Slung beneath a robot's deck is a battery pack of 275 g, 51 mm wide, 72 mm long and 29 mm high, and this part carries it. Datum is the deck's underside, midway between two 3.4 mm holes that are 70 mm apart across the pack. Foam between pack and deck is squeezed to 3.3 mm. Motors lie with their tops 40 mm below the deck, and cables run over them. The pack must slide out to the front, lengthwise, while this part stays on the deck; a cable tie round the pack's length holds it in use. Knocks can reach about ten times the pack's weight. The robot is used indoors, and 500 are built a year.

The pack needs support below and at the back, and a free way out to the front. A hat-shaped strap with an upturned stop does this in one piece of 1.5 mm 5052, laser-cut, bent and powder-coated. At 500 a year it needs no tooling of its own.

- **Fit:** 53 mm between the legs leaves 1 mm each side of the pack. The floor is 32.3 mm down, the pack's height plus the squeezed foam, so the foam presses the pack onto it. The underside, at 33.8 mm, leaves 6.2 mm over the motors for the tie and the cables.
- **Stop:** the floor runs on 20 mm wide and turns up 11 mm behind the pack. The tie draws the pack against it.
- **Strength:** the floor is 30 mm wide. A 27 N knock at its middle gives 27 × 53 / 4 / 11.25 mm³ = 32 MPa.

CAD program (build123d, mm):

```python
"""Battery strap. A hat section that hangs from z = 0, with a stop for the pack at +y."""

from build123d import *

M3_HOLE = 3.4
STRAP_HOLE_X = 35
BEND_R = 1.5
CELL_D = 14.5
CELLS_LONG = 5
CELLS_HIGH = 2
CELL_PITCH = CELL_D - 0.1
BATTERY_L, BATTERY_H = (CELLS_LONG - 1) * CELL_PITCH + CELL_D, CELLS_HIGH * CELL_D
STRAP_T, STRAP_W, STRAP_INSIDE, STRAP_SPAN, STRAP_CORNER = 1.5, 30, 53, 82, 2
STOP_W, STOP_H = 20, 11  # the strap's floor runs on and turns up behind the pack
PAD_SQUEEZED = 3.3
STRAP_DEPTH = BATTERY_H + PAD_SQUEEZED

inner, outer, floor = STRAP_INSIDE / 2, STRAP_INSIDE / 2 + STRAP_T, -STRAP_DEPTH - STRAP_T
stop, top = BATTERY_L / 2, STOP_H - STRAP_DEPTH
with BuildPart() as strap:
    with BuildSketch(Plane.XZ) as section:
        Polygon((0, floor), (outer, floor), (outer, -STRAP_T), (STRAP_SPAN / 2, -STRAP_T), (STRAP_SPAN / 2, 0), (inner, 0), (inner, -STRAP_DEPTH), (0, -STRAP_DEPTH), align=None)
        for corner, radius in (((inner, -STRAP_DEPTH), BEND_R), ((outer, -STRAP_T), BEND_R), ((outer, floor), BEND_R + STRAP_T), ((inner, 0), BEND_R + STRAP_T)):
            fillet(section.vertices().sort_by_distance((*corner, 0))[0], radius)
    extrude(amount=STRAP_W / 2, both=True)
    fillet(strap.edges().filter_by(Axis.Z).group_by(Axis.X)[-1], STRAP_CORNER)
    with Locations((STRAP_HOLE_X, 0)):
        Hole(M3_HOLE / 2, STRAP_T)
    with BuildSketch(Plane.YZ) as tongue:
        Polygon((0, floor), (stop + STRAP_T, floor), (stop + STRAP_T, top), (stop, top), (stop, -STRAP_DEPTH), (0, -STRAP_DEPTH), align=None)
        for corner, radius in (((stop, -STRAP_DEPTH), BEND_R), ((stop + STRAP_T, floor), BEND_R + STRAP_T)):
            fillet(tongue.vertices().sort_by_distance((*corner, 0))[0], radius)
    extrude(amount=STOP_W / 2)
    fillet([strap.edges().filter_by(Axis.Y).sort_by_distance((STOP_W / 2, stop, top))[0],
            strap.edges().filter_by(Axis.Z).sort_by_distance((STOP_W / 2, STRAP_W / 2, floor))[0]], STRAP_CORNER)
    mirror(about=Plane.YZ)

result = strap.part
```
